Close the back of a controller that hangs in a cabinet door, where its relay board carries 440 V and people work with the door open. The case ends in a 133 mm square opening, 136 mm over its walls and with a 0.5 mm chamfer round its inner edge; measured from the centre and rear edge of that opening, the board's back lies 5 mm inside and must be held against four pillars with M3 threads at (±60, ±42) mm, while plug-in terminals of 5.08 mm pitch, less than 11 mm high, pass out to the rear, 16 poles centred 54 mm above and 9 poles 54 mm below. The controller gives off about 4 W into air of up to 50 °C, no finger may reach the board, and the yearly need is 200.

The cover has to shut the case and also press the board onto its pillars. Four bosses, 5 mm high, reach exactly to the board's back, so one screw in each passes through cover and board into the pillar and holds both. The force goes straight from boss to pillar and doesn't bend the board.

I mould it in PC-ABS of class V0, because it lies close to mains parts; plate, bosses and rim then come as one piece. The plate is 136 mm square and 2 mm thick. A rim 2 mm high and 132.6 mm square centres it in the opening with 0.2 mm of play a side; the 0.6 mm fillet round its foot lies in the opening's chamfer, so the plate still seats on the walls.

The terminals pass through two openings 11 mm high, 85.3 and 49.7 mm long, which is 2 mm more than the poles at each end. Between them nine upright slits of 40 × 2.2 mm let the 4 W out; they are far too narrow for a finger.

CAD program (CadQuery, mm):

```python
"""Controller cover."""

import cadquery as cq

CLEAR = {3: 3.4, 4: 4.5, 5: 5.5, 6: 6.6, 8: 9, 12: 13.5}
SLIT = 2.2
CASE_ROOM = 133
CASE_WALL = 2
COVER = 136
COVER_BOSS = 5
BOARD_HOLES = [(x, y) for x in (-60, 60) for y in (-42, 42)]
HEADER_Y, HEADER_PITCH, OUTPUTS = 54, 5.08, 12  # two outputs are spare
OUTPUT_NETS = ["NS", "COM", *[f"STEP{n + 1}" for n in range(OUTPUTS)], "AL1", "AL2"]  # NS is the neutral of the trip input
INPUT_NETS = ["CL", "N", "", "FL2", "", "FL3", "", "CTK", "CTL"]


def rounded_block(wide, high, radius, z0, z1, y=0):
    return (
        cq.Workplane("XY", origin=(0, y, z0))
        .rect(wide, high)
        .extrude(z1 - z0)
        .edges("|Z")
        .fillet(radius)
    )


plate = rounded_block(COVER, COVER, 2.5, -CASE_WALL, 0)
rim = rounded_block(CASE_ROOM - 0.4, CASE_ROOM - 0.4, 2, 0, CASE_WALL).cut(
    rounded_block(CASE_ROOM - 3, CASE_ROOM - 3, 1, 0, CASE_WALL)
)
bosses = cq.Workplane("XY").pushPoints(BOARD_HOLES).circle(7 / 2).extrude(COVER_BOSS, taper=1)

part = plate.union(rim).union(bosses)
part = (
    part.edges()
    .filter(
        lambda e: abs(e.Center().z) < 0.1
        and max(abs(e.Center().x), abs(e.Center().y)) < CASE_ROOM / 2
    )
    .fillet(0.6)
)

part = part.cut(
    cq.Workplane("XY", origin=(0, 0, -CASE_WALL))
    .pushPoints(BOARD_HOLES)
    .circle(CLEAR[3] / 2)
    .extrude(CASE_WALL + COVER_BOSS)
)
for nets, y in ((OUTPUT_NETS, HEADER_Y), (INPUT_NETS, -HEADER_Y)):  # plug-in terminals, 5.08 pitch
    part = part.cut(rounded_block(len(nets) * HEADER_PITCH + 4, 11, 1, -CASE_WALL, 0, y))
part = part.cut(
    cq.Workplane("XY", origin=(0, 0, -CASE_WALL))
    .rarray(8, 1, 9, 1)
    .slot2D(40, SLIT, 90)
    .extrude(CASE_WALL)
)

result = part
```
